The ends of a thin sealing strip have to be held down on top of a linear module's body. Design the piece that does it; each module needs one at both ends, so 2,000 a year.

The strip is 31 mm wide and 0.1 mm thick. Under it are two M3 threads, 19 mm apart across the strip. At one end a plate's face stands 5 mm outboard of the threads' line. At the other end the strip begins to rise as little as 6 mm inboard of that line when the carriage is at its stop. The strip is pulled with about 5 N and flexes beside the clamp at every stroke. The piece is visible, and users wipe it down.

Holding 5 N is easy; the risk is marking the strip where it flexes. A flat plate with clean edges is enough: 1.2 mm stainless 304, laser-cut and then tumbled, so that no burr bites into the strip. It needs no coating and stands wiping.

It is 32 mm wide, 0.5 mm more than the strip on each side, so the strip's corners are covered. It reaches 5 mm outboard of the screws, up to the plate, and 4 mm inboard. That leaves 2 mm before the strip begins to rise. The inboard corners have a 3 mm radius, the outboard ones 0.5 mm.

Two 3.4 mm holes, 19 mm apart, take the M3 screws. Their 0.2 mm of play lets the clamp shift clear of the plate.

The part in FreeCAD (millimetres):

```python
"""Strip clamp."""

import FreeCAD as App
import Part
from FreeCAD import Vector

CLEARANCE = {2: 2.4, 3: 3.4, 4: 4.5}
CLAMP_L, CLAMP_W, CLAMP_T, CLAMP_R = 9, 32, 1.2, 3
CLAMP_PITCH = 19
CLAMP_NOSE = 4


def rounded(outline):
    """A face from square corners (u, v, radius)."""
    corners = [Vector(u, v, 0) for u, v, radius in outline]
    arcs = []
    for i, (u, v, radius) in enumerate(outline):
        corner = corners[i]
        before = corners[i - 1] - corner
        after = corners[(i + 1) % len(corners)] - corner
        before.normalize()
        after.normalize()
        centre = corner + (before + after) * radius
        outward = corner - centre
        outward.normalize()
        arcs.append((corner + before * radius, centre + outward * radius, corner + after * radius))
    edges = []
    for i, (start, middle, end) in enumerate(arcs):
        edges.append(Part.Arc(start, middle, end).toShape())
        edges.append(Part.LineSegment(end, arcs[(i + 1) % len(arcs)][0]).toShape())
    return Part.Face(Part.Wire(edges))


CLAMP_OUTLINE = [(CLAMP_NOSE - CLAMP_L, -CLAMP_W / 2, 0.5), (CLAMP_NOSE, -CLAMP_W / 2, CLAMP_R), (CLAMP_NOSE, CLAMP_W / 2, CLAMP_R), (CLAMP_NOSE - CLAMP_L, CLAMP_W / 2, 0.5)]

clamp = rounded(CLAMP_OUTLINE).extrude(Vector(0, 0, CLAMP_T))
for y in (-CLAMP_PITCH / 2, CLAMP_PITCH / 2):
    clamp = clamp.cut(Part.makeCylinder(CLEARANCE[3] / 2, CLAMP_T + 2, Vector(0, y, -1)))

result = clamp
Part.show(result)
```
